We need the base that ties a stapling station to a concrete floor. Take the middle of its underside as datum, x along the thrust.

A column foot, 205 mm in x by 300 mm in y and 15 mm thick, stands on it. Four M10 bolts, 30 mm long with 2.5 mm washers, come down through the foot at x ±88, y ±115 mm.

At every cycle the work pushes the machine back with 754 N along x, 576 mm above the floor. The station weighs 84 kg. Four M10 floor anchors are allowed, and the fitter must reach them with the column in place. The free floor is 500 by 450 mm. The hall is dry. Five a year.

First, does it need anchors? The thrust tips with 754 × 0.576 = 434 N·m. On a 440 mm long plate the weight holds 824 × 0.22 = 181 N·m, so it does.

I put four 12 mm holes near the corners, on 406 × 374 mm, well outside the foot. Ignoring the weight, each anchor on the pulled side carries 434 / (0.203 + 0.220) / 2 = about 510 N. At the foot's edge this bends the plate with 2 × 510 × 100 mm = 102 N·m; over 400 × 15 mm that is 7 MPa.

Strength would allow a thinner plate. The 15 mm serve the threads: the bolts reach 12.5 mm into it, so they need no nuts underneath and the plate lies flat on the floor.

It is S235, 440 × 400 mm, plasma cut with 3 mm corners, then drilled, tapped M10 right through, and painted.

CAD program (CadQuery, mm):

```python
"""Floor plate."""

import cadquery as cq

FLOOR_L, FLOOR_W, FLOOR_T = 440, 400, 15
ANCHOR_X, ANCHOR_Y, ANCHOR_D = 203, 187, 12  # four M10 floor anchors take the thrust on the work
BOLT_X = 88
BOLT_Y = 115
BOLT_D = 10

result = (
    cq.Workplane("XY")
    .box(FLOOR_L, FLOOR_W, FLOOR_T, centered=(True, True, False))
    .edges("|Z")
    .fillet(3)
    .faces(">Z")
    .workplane(origin=(0, 0, FLOOR_T))
    .rarray(2 * ANCHOR_X, 2 * ANCHOR_Y, 2, 2)
    .hole(ANCHOR_D)
    .faces(">Z")
    .workplane(origin=(0, 0, FLOOR_T))
    .rarray(2 * BOLT_X, 2 * BOLT_Y, 2, 2)
    .hole(BOLT_D)
)
```
